- Job: take 10 A at 13.56 MHz from the bare end of an aluminium boss into an earth tube.
- Datum: centre of the boss end; y along the tube, z up.
- An M5 screw passes on the axis. A 10 mm washer presses the part down with 152 N cold, about 132 N hot.
- The tube is aluminium 3003, 4 mm outside with 0.8 mm wall. It starts at y = 9 with its axis at z = 2.3 and is joined end to end.
- A ceramic plunger, 2.9 mm across, ends flush with the boss at y = 6.6. It pushes up with 3.3 N and must be held down.
- Room: a 12.5 mm bore round the screw, then a slot 4.4 mm wide and 4.7 mm high along y.
- Up to 475 °C in vacuum, some fluorine plasma. 300 a year.

The part is a flat contact at one end and a tube end at the other. It is milled from 3003-H14, the tube's own alloy, which welds well.

The contact is a 10.5 mm disc, 2 mm thick, with a 5.3 mm hole. Beside the hole 2 × 2.6 × 2 mm = 10.4 mm² of metal remains. At 13.56 MHz the current keeps to a skin about 0.04 mm deep at 475 °C, so the surface counts, not this section. Over 9 mm to the tube, with some 12 mm of outline to run in, 10 A loses about 0.2 W. Its seat stays bare when the rest is anodised.

A neck 4 mm wide runs out to y = 9. It starts at y = 5.8, clear of the washer's edge at 5 mm, and rises to z = 4.3, level with the tube's top. Its foot stays flat on the boss and so covers the plunger.

A solid neck would draw the weld's heat away from the thin tube. The neck's end is therefore bored 2.4 mm wide and 2 mm deep, so that the weld joins like walls. Fillets of 2.2 mm blend neck and disc and still fit the 12.5 mm bore.

The model, in build123d:

```python
"""Ground eye. The neck is bored like the tube, so that the weld joins like walls."""

from build123d import *

BOSS_D, BOSS_TOP = 18, 16  # the boss's width, and a height that cancels out below
M5_CLEAR = 5.3
EYE_D, EYE_T, EYE_NECK_Y, EYE_BLEND, EYE_BORE_DEPTH = 10.5, 2, 5.8, 2.2, 2
TUBE_D = 4
TUBE_WALL = 0.8
TUBE_FROM = BOSS_D / 2
TUBE_LIFT = 0.3  # from the eye's seat up to the tube's underside
TUBE_Z = BOSS_TOP + TUBE_LIFT + TUBE_D / 2
BASE = (Align.CENTER, Align.CENTER, Align.MIN)
BEYOND = (Align.CENTER, Align.MIN)


def eye_outline():
    with BuildSketch() as outline:
        Circle(EYE_D / 2)
        Rectangle(TUBE_D, TUBE_FROM, align=BEYOND)
        fillet(outline.vertices().sort_by_distance((0, EYE_D / 2))[:2], EYE_BLEND)
    return outline.sketch


with BuildPart() as eye:
    extrude(eye_outline(), TUBE_LIFT + TUBE_D)
    with Locations((0, 0, EYE_T)):
        Box(2 * EYE_D, 2 * EYE_NECK_Y, TUBE_D, align=BASE, mode=Mode.SUBTRACT)
    Hole(M5_CLEAR / 2)
    with Locations(Plane((0, TUBE_FROM, TUBE_Z - BOSS_TOP), z_dir=(0, 1, 0))):
        Hole(TUBE_D / 2 - TUBE_WALL, EYE_BORE_DEPTH)

result = eye.part
```
